A robotic hand presses objects against its metal palm and needs a soft, non-slip face there. 300 are needed a year.

Datum: x from the wrist face to the fingers, y toward the little finger, z out of the palm.

- Lies in a recess 0.5 mm deep that follows the crowned palm.
- The recess is comma-shaped. Its long edges are arcs of radius 67.9 about (63.6, -27.8) and 36.8 about (41, -27.5), joined toward the wrist by an end of radius 12.2.
- Toward the fingers it ends at x = 96, where the palm's metal ends too, so it has no wall on that side and the pad is glued in; on the thumb's side it is bounded by a line from (73, -10) to (81.5, -36.5) and by y = -36.5, with a radius of 11 between them.
- Carries 30 N pressed into the palm, and must resist sliding in any direction.
- May stand at most 1 mm above the palm, so that the fingers can close over it.
- Used indoors and wiped clean.

Silicone gives the soft face, and pressing it between a grooved cavity and a core shaped like the recess forms both sides at once. The pad fills the recess and stands 0.7 mm proud, so it is 1.2 mm thick and the object touches silicone before metal. The recess is shallow and open toward the fingers, so silicone adhesive under the whole pad holds it against sliding.

Grooves 0.55 mm wide and 0.6 mm deep run at a pitch of 1.47 mm. The lands between them are 0.92 mm wide and can give a little under a sliding load. Under each groove 0.6 mm of silicone remains, which keeps the pad in one piece when it is peeled from the mould.

Sliding may come from any side, so the grooves do not all run one way. Near the fingers lie eleven oblong rings, cut open by the pad's end, round a plain field of about 7 by 36 mm; curved lines follow the comma toward the wrist. All stop 0.6 mm short of the edge, which leaves an unbroken rim.

The part in FreeCAD (millimetres):

```python
"""Palm pad."""

import math
import FreeCAD as App
import Part
from FreeCAD import Vector

GROOVE_W, GROOVE_DEPTH = 0.55, 0.6
PALM_END = 96
PALM_ROWS = [(0, -28, 28, -22, 22, 2.6, 1), (7, -29, 29.5, -21.8, 21.8, 2.8, 1), (14, -30.5, 32, -21.5, 21.4, (3, 3.2), 1), (23, -33, 36.5, -21, 20.8, (3.3, 3.9), 1),
             (35, -36.5, 41.5, -20.6, 20.3, (3.7, 4.5), 1), (47, -39, 44.5, -20.5, 20.2, (4, 5), 1), (60, -40.5, 46, -20.5, 20.2, (4, 5), 1), (76, -41.5, 46.5, -20.5, 20.2, (4.4, 5), 1),
             (96, -41.5, 46.2, -20, 20, (4.4, 5), 0.5), (113, -41, 45, -18.8, 18, (4, 5), -2), (130, -40.5, 43.5, -17.4, 15, (4, 5), -4.5), (141, -40, 42.5, -16.8, 12, (4, 5), -5.5)]
PAD_RECESS, PAD_PROUD = 0.5, 0.7
PAD_OUTER, PAD_INNER, PAD_END_R = ((63.6, -27.8), 67.9), ((41, -27.5), 36.8), 12.2  # centre and radius of the pad's two long edges
PAD_TOP_Y, PAD_PITCH = -36.5, 1.47
RINGS_AT, RINGS_L, RINGS_R, RINGS = (92.4, -10.2), 28.3, 4.1, 11


def line(a, b):
    return Part.LineSegment(a, b).toShape()


def arc(a, b, c):
    return Part.Arc(a, b, c).toShape()


def outline(*points):
    """A face through (x, y) or (x, y, corner radius)."""
    spots, edges, ends = [Vector(p[0], p[1], 0) for p in points], [], []
    for k, p in enumerate(points):
        at = spots[k]
        a, b = (spots[k - 1] - at).normalize(), (spots[(k + 1) % len(spots)] - at).normalize()
        if len(p) == 2:
            ends.append((at, None, at))
            continue
        half = math.acos(a.dot(b)) / 2
        ends.append((at + a * (p[2] / math.tan(half)), at + (a + b).normalize() * (p[2] / math.sin(half) - p[2]), at + b * (p[2] / math.tan(half))))
    for k, (first, middle, last) in enumerate(ends):
        if (first - ends[k - 1][2]).Length > 1e-6:
            edges.append(line(ends[k - 1][2], first))
        if middle is not None:
            edges.append(arc(first, middle, last))
    return Part.Face(Part.Wire(edges))


def along_z(face, z0, z1):
    """Extrudes an (x, y) sketch."""
    return face.translated(Vector(0, 0, z0)).extrude(Vector(0, 0, z1 - z0))


def spline(points, start, end):
    """The cubic curve that passes points at parameters 0, 1, 2..., with start and end as its end derivatives."""
    n = len(points) - 1
    rest, ratio = [points[0] + start * (1 / 3)], [0.0]
    for k in range(1, n):
        a = 1 / 4 if k == 1 else 1 / 6
        b = 7 / 12 if k in (1, n - 1) else 2 / 3
        c = 1 / 4 if k == n - 1 else 1 / 6
        d = b - a * ratio[-1]
        rest.append((points[k] - rest[-1] * a) * (1 / d))
        ratio.append(c / d)
    poles = [points[n], points[n] - end * (1 / 3)]
    for r, q in zip(reversed(rest), reversed(ratio)):
        poles.append(r - poles[-1] * q)
    poles.append(points[0])
    poles.reverse()
    curve = Part.BSplineCurve()
    curve.buildFromPolesMultsKnots(poles, [4] + [1] * (n - 1) + [4], [float(k) for k in range(n + 1)], False, 3)
    return curve.toShape()


def section(x, y0, y1, z0, z1, n_above, n_below, mid):
    """The outline across x: y0 to y1 wide at height mid, z0 to z1 high. n: 2 an ellipse, 6 nearly square."""
    y, half, edges, count = (y0 + y1) / 2, (y1 - y0) / 2, [], 24 if y1 - y0 > 50 else 12
    for high, power in ((z1 - mid, n_above), (z0 - mid, n_below)):
        turns = [k * math.pi / 400 for k in range(401)]
        rise = [abs(math.sin(t)) ** (2 / power) if 0 < k < 400 else 0 for k, t in enumerate(turns)]
        fine = [Vector(x, y + half * math.copysign(abs(math.cos(t)) ** (2 / power), math.cos(t)), mid + high * r) for t, r in zip(turns, rise)]
        run = [0.0]
        for a, b in zip(fine, fine[1:]):
            run.append(run[-1] + (b - a).Length)
        points, i = [fine[0]], 0
        for k in range(1, count):
            s = run[-1] * k / count
            while run[i + 1] <= s:
                i += 1
            points.append(fine[i] + (fine[i + 1] - fine[i]) * ((s - run[i]) / (run[i + 1] - run[i])))
        points.append(fine[-1])
        ways = [Vector(0, 0, math.copysign(run[-1] / count, way * high)) for way in (1, -1)]
        edges.append(spline(points, *ways))
    return Part.Wire(edges)


def even(rows, count=20):
    """Rows at even steps, on curves that pass through the given ones and never overshoot them."""
    steps = [math.hypot(b[0] - a[0], max(abs(v - u) for u, v in zip(a[1:5], b[1:5]))) for a, b in zip(rows, rows[1:])]
    rates = [[(v - u) / h for u, v in zip(a, b)] for a, b, h in zip(rows, rows[1:], steps)]
    slopes = [rates[0], *([2 * p * q / (p + q) if p * q > 0 else 0 for p, q in zip(a, b)] for a, b in zip(rates, rates[1:])), rates[-1]]
    out = []
    for i in range(count):
        s, k = i * sum(steps) / (count - 1), 0
        while k < len(steps) - 1 and s > steps[k]:
            s, k = s - steps[k], k + 1
        t, h = s / steps[k], steps[k]
        out.append([(1 + 2 * t) * (1 - t) ** 2 * a + t * (1 - t) ** 2 * h * p + t * t * (3 - 2 * t) * b + t * t * (t - 1) * h * q for a, b, p, q in zip(rows[k], rows[k + 1], slopes[k], slopes[k + 1])])
    return out


def body(rows):
    """A smooth solid along x through rows (x, y0, y1, z0, z1, n, mid)."""
    rows = [(*r[:5], *(r[5] if isinstance(r[5], tuple) else (r[5], r[5])), r[6]) for r in rows]
    return Part.makeLoft([section(*r) for r in even(rows)], True, False, False, 8)


palm_skin = body(PALM_ROWS)


def pad_lobe(inset):
    """The comma-shaped field of the palm pad, drawn in by inset."""
    (c1, r1), (c2, r2), end_r = PAD_OUTER, PAD_INNER, max(PAD_END_R - inset, 1.6 - (inset - 1) % PAD_PITCH % 1.4)
    c1, c2, r1, r2 = Vector(*c1, 0), Vector(*c2, 0), r1 - inset, r2 + inset
    span = (c1 - c2).Length
    along = ((r2 + end_r) ** 2 - (r1 - end_r) ** 2 + span ** 2) / (2 * span)
    u = (c1 - c2).normalize()
    centre = c2 + u * along + Vector(-u.y, u.x, 0) * math.sqrt((r2 + end_r) ** 2 - along ** 2)
    w1, w2, out = (centre - c1).normalize(), (centre - c2).normalize(), Vector(0.94, -0.34, 0).normalize()
    tip_way = Vector(-(w1 + w2).y, (w1 + w2).x, 0).normalize()
    return Part.Face(Part.Wire([arc(c1 + out * r1, c1 + (out + w1).normalize() * r1, c1 + w1 * r1), arc(c1 + w1 * r1, centre + tip_way * end_r, c2 + w2 * r2),
                                arc(c2 + w2 * r2, c2 + (out + w2).normalize() * r2, c2 + out * r2), line(c2 + out * r2, c1 + out * r1)]))


def pad_outline(inset=0.0, end=PALM_END):
    return pad_lobe(inset).common(outline((0, 60), (0, -10), (73 + inset, -10), (81.5 + inset, PAD_TOP_Y + inset, 11 - inset), (end - inset, PAD_TOP_Y + inset), (end - inset, 60))).Faces[0]


def stadium(r):
    x, y0, y1 = RINGS_AT[0], RINGS_AT[1] - RINGS_L / 2, RINGS_AT[1] + RINGS_L / 2
    a, b, c, d = Vector(x + r, y0, 0), Vector(x + r, y1, 0), Vector(x - r, y1, 0), Vector(x - r, y0, 0)
    return Part.Face(Part.Wire([line(a, b), arc(b, Vector(x, y1 + r, 0), c), line(c, d), arc(d, Vector(x, y0 - r, 0), a)]))


def palm_pad_top():
    """All below the pad's grooved face, inside its outline."""
    field, last = pad_outline(0.6), RINGS_R + RINGS * PAD_PITCH
    strips = [stadium(r + GROOVE_W / 2).cut(stadium(r - GROOVE_W / 2)) for r in (RINGS_R + k * PAD_PITCH for k in range(RINGS))]
    strips += [pad_lobe(d).cut(pad_lobe(d + GROOVE_W)).cut(stadium(last - GROOVE_W)) for d in (1 + k * PAD_PITCH for k in range(14))]
    faces = [face for strip in strips for piece in strip.Faces for face in piece.common(field).Faces if face.Area > 0.5]
    grooves = Part.makeCompound([along_z(face, 8, 28) for face in faces])
    grooves = grooves.cut(palm_skin.translated(Vector(0, 0, PAD_PROUD - GROOVE_DEPTH)))
    part = along_z(pad_outline(), 6, 30)
    part = part.common(palm_skin.translated(Vector(0, 0, PAD_PROUD)))
    return part.cut(grooves)


result = palm_pad_top().cut(palm_skin.translated(Vector(0, 0, -PAD_RECESS)))
Part.show(result)
```
